Our battery box stands on four feet, and its floor is only 1.5 mm sheet. We need a reinforcement inside the case over each front foot, to lead the foot's load into the frame.

Take the foot's screw axis and the floor's upper face as datum. The foot below is 28 mm across. Its M6 screw comes up through the floor and ends 8 mm above it. The side wall's inner face is 21.5 mm outboard. A welded steel post, 8 mm thick, has its front face 21.5 mm behind the axis; the load must go into that post. Battery cells are slid past on the inboard side, so nothing may reach more than 11 mm inboard.

With three boxes stacked, a foot pushes up with 900 N. Dry indoor use. 6,000 a year.

The plate has two jobs: to hold the M6 thread, and to act as a short cantilever from the post to the foot. The load of 900 N acts 21.5 mm from the post's face, which gives 19.4 N m.

Inboard I stop at 10.5 mm, just short of the cells' path. Outboard I go to 20 mm, which leaves 1.5 mm to the wall. That makes the plate 30.5 mm wide. At 8 mm thick its section is 30.5 × 8² / 6 = 325 mm³, so the stress at the post is 60 MPa, low for S235. The same 8 mm gives the screw full thread over its whole reach, with no nut to hold inside the case.

It is 43 mm long, centred on the screw, so its rear edge butts on the post for welding. The outline is laser-cut with 3 mm corners, and the hole is then drilled and tapped. It needs no bend.

The model, in CadQuery:

```python
"""Front foot plate, drawn from the screw's axis and the floor's upper face. Its +x side points inboard and is kept short for the cells."""

import cadquery as cq

THIN = 1.5
POST_T = 8  # flat steel that is not bent
CORNER_R = 3
WIDTH = 440
WALL_X = WIDTH / 2 - THIN  # inner face of a side wall
RIM = 23
RIM_X = WIDTH / 2 - RIM
SEAT_L = 32
FOOT_PLATE = (40, 43, POST_T)

width, length, t = FOOT_PLATE
x0, x1 = -width / 2, SEAT_L + RIM_X - WALL_X

plate = (
    cq.Workplane("XY")
    .center((x0 + x1) / 2, 0)
    .rect(x1 - x0, length)
    .extrude(t)
    .edges("|Z")
    .fillet(CORNER_R)
    .faces(">Z")
    .workplane(origin=(0, 0, 0))
    .hole(6)  # M6
)

result = plate
```
